Eleven steel plates, each 20 mm thick and 17 kg, hang on two 25 mm studs at each side of a lifter's tail. This part closes the outer end of a stud, clamps the stack and carries its share of the outermost plate.

Measure from the stud's end face. The stack's outer face nominally lies 16 mm beyond it. With plate tolerances and paint it can lie anywhere from 10 to 32 mm beyond, so the stud may not reach far into the last plate. The plates' holes are 25.5 mm. The stud has an M8 thread, 36 deep.

People walk past, so nothing should catch clothing. The machine works outdoors and jolts over thresholds. There are four per machine, hence 800 a year.

The last plate may have no stud in it at all, so the cap brings its own piece of stud: a 25 mm spigot. At 10 mm long it just fits the thinnest stack and still carries half the plate's thickness in every other case.

A 42 mm head, 6 mm thick, covers the hole with about 8 mm of bearing all round. One countersunk M8 screw clamps it. The cone is 4.5 mm deep and stays within the head, so the screw lies flush; the rim has a 1 mm chamfer.

The screw is 50 mm long. Sixteen of that lie in the cap, so 28 mm engage nominally, and 12 with the thickest stack.

Being round throughout, it is turned from C45 bar in one piece. After tumbling it is zinc plated for outdoor use.

CAD program (FreeCAD, mm):

```python
"""Weight cap. Its spigot carries the outermost plate.

z = 0 is the stack's outer face, nominally 16 mm beyond the stud's end face; z points outward, away from the stud.
"""

import FreeCAD as App
import Part
from FreeCAD import Vector

CLEAR = {3: 3.2, 4: 4.5, 5: 5.5, 6: 6.6, 8: 9, 10: 11, 12: 13}
SUNK_HEAD = {3: 6.72, 4: 8.96, 8: 17.92, 12: 26.88}  # ISO 10642
PIN = 25
HEAD_D = 42
CAP_T = 6
STUD_SPIGOT = 10


def drill(shape, d, depth, *places):
    """Holes that go in from each place, against its z."""
    hole = Part.makeCylinder(d / 2, depth, Vector(0, 0, -depth))
    return shape.cut([hole.transformed(place.toMatrix()) for place in places])


def countersink(shape, size, depth, *places):
    shape = drill(shape, CLEAR[size], depth, *places)
    sink = (SUNK_HEAD[size] - size) / 2
    cone = Part.makeCone(size / 2, SUNK_HEAD[size] / 2, sink, Vector(0, 0, -sink))
    return shape.cut([cone.transformed(place.toMatrix()) for place in places])


def spin(*profile):
    """Revolves an outline of (r, z) about z."""
    points = [Vector(x, 0, z) for x, z in profile]
    section = Part.Face(Part.makePolygon(points + points[:1]))
    return section.revolve(Vector(0, 0, 0), Vector(0, 0, 1), 360)


r, h = PIN / 2, HEAD_D / 2
part = spin((0, -STUD_SPIGOT), (r - 1, -STUD_SPIGOT), (r, 1 - STUD_SPIGOT), (r, 0), (h, 0), (h, CAP_T - 1), (h - 1, CAP_T), (0, CAP_T))
part = countersink(part, 8, CAP_T + STUD_SPIGOT, App.Placement(Vector(0, 0, CAP_T), App.Rotation()))

result = part
Part.show(result)
```
